This is the lower half of the clamp that holds a rotor motor on the end of a carbon arm tube. We build 2,000 a year.

Take the tube's axis as z = 0 and the motor's axis as x = 0, with x outward along the tube. The tube is 45 mm outside. The upper half is 50 mm long and 68 mm wide, and its flat underside stops at z = 0.5. Two M5 screws at (0, ±29.5) pull the halves together. Four more at (±17, ±29.5) pass up through both into the motor.

The motor's roll must repeat on every arm: a 4 x 16 mm pin at x = -12 enters the tube from below. At z = -35 a cover, and on the rear arms a spray bracket under it, is screwed on from underneath, with M4 screws at x = 4 and 18 on the middle line.

Lift is 355 N and motor torque 15 N m. Everything gets wet with spray.

All the shape lies in one cross-section, so I extrude it in 6063-T6, saw it into 50 mm lengths and drill them in a jig. Then they are anodised, because bare aluminium corrodes against wet carbon.

A 2.5 mm half ring wraps the tube. Its ears are 5 mm thick, with their top at z = -0.5, so 1 mm stays open between the halves and the screws squeeze the tube instead of meeting metal. Lift reaches the tube through this strap: 178 N an ear, 5.75 mm from the middle of the ring's wall, gives 21 MPa in the ring, the weakest place. Screw preload governs, not flight, and the strap does not stand the usual 4 N m of an M5: three screws would load each ear with 12 kN, and the ring, with a yield strength of 170 MPa, can give way from 1.4 kN. A thicker ring is no cure, because the hollow tube would then be squeezed with 24 kN. So all six screws get only 0.3 N m, and thread locker. That makes 0.9 kN an ear and 107 MPa, and is still five times the lift. Wet thread locker can lower the friction and raise the preload by a third, to 1.2 kN and 142 MPa, which the ring still stands; 0.4 N m could reach 1.6 kN. The motor's 15 N m then rests on the shanks of its four screws, at 110 N each.

Below the ring a keel 14 mm wide runs down to z = -35. It gives the M4 screws 12.5 mm of thread and holds the pin in a 3.98 mm press hole. The pin's last 3.5 mm stands in the tube and fixes the strap's roll, so it does not depend on friction. The upper half follows only if the gaps on both sides are even: a difference of 0.1 mm rolls the motor by 0.1 degrees, and one closed gap by 1.7. So the two sides are tightened in turn and the gaps checked with a feeler gauge.

The part in CadQuery (millimetres):

```python
"""Strap."""

import cadquery as cq

CLEAR = {3: 3.4, 4: 4.5, 5: 5.5, 6: 6.6, 8: 8.4}  # clearance holes
TUBE_D = 45
CLAMP_HALF = 34
CLAMP_L = 50
CLAMP_GAP = 0.5
CLAMP_EAR = 5
KEEL = 7
KEEL_Z = -35
CLAMP_Y = 29.5  # all six screws get 0.3 N m: the usual 4 N m would bend the ring
MOUNT_PIN, MOUNT_PIN_X = (4, 16), -12  # through the strap into the tube: it sets the motor's roll and reach
MOTOR_SCREWS = [(x, y) for x in (-17, 17) for y in (-CLAMP_Y, CLAMP_Y)]
KEEL_SCREWS = (4, 18)


def bar(width, z0):
    """A bar along the strap, from z0 up to the clamp gap, its lower edges rounded."""
    return (
        cq.Workplane("XY", origin=(0, 0, z0))
        .box(CLAMP_L, width, -CLAMP_GAP - z0, centered=(True, True, False))
        .edges("|X and <Z")
        .fillet(1)
    )


def posts(points, depth, d):
    return cq.Workplane("XY").pushPoints(points).circle(d / 2).extrude(-depth)


above = cq.Workplane("XY", origin=(0, 0, -CLAMP_GAP)).box(100, 100, 50, centered=(True, True, False))

strap = (
    cq.Workplane("YZ")
    .circle(TUBE_D / 2 + 2.5)
    .extrude(CLAMP_L / 2, both=True)
    .cut(above)
    .union(bar(2 * CLAMP_HALF, -CLAMP_GAP - CLAMP_EAR))
    .union(bar(2 * KEEL, KEEL_Z))
    .cut(cq.Workplane("YZ").circle(TUBE_D / 2).extrude(CLAMP_L, both=True))
    .cut(posts(MOTOR_SCREWS + [(0, -CLAMP_Y), (0, CLAMP_Y)], 10, CLEAR[5]))
    .cut(posts([(x, 0) for x in KEEL_SCREWS], -KEEL_Z, 4))
    .cut(posts([(MOUNT_PIN_X, 0)], -KEEL_Z, MOUNT_PIN[0] - 0.02))
)

result = strap
```
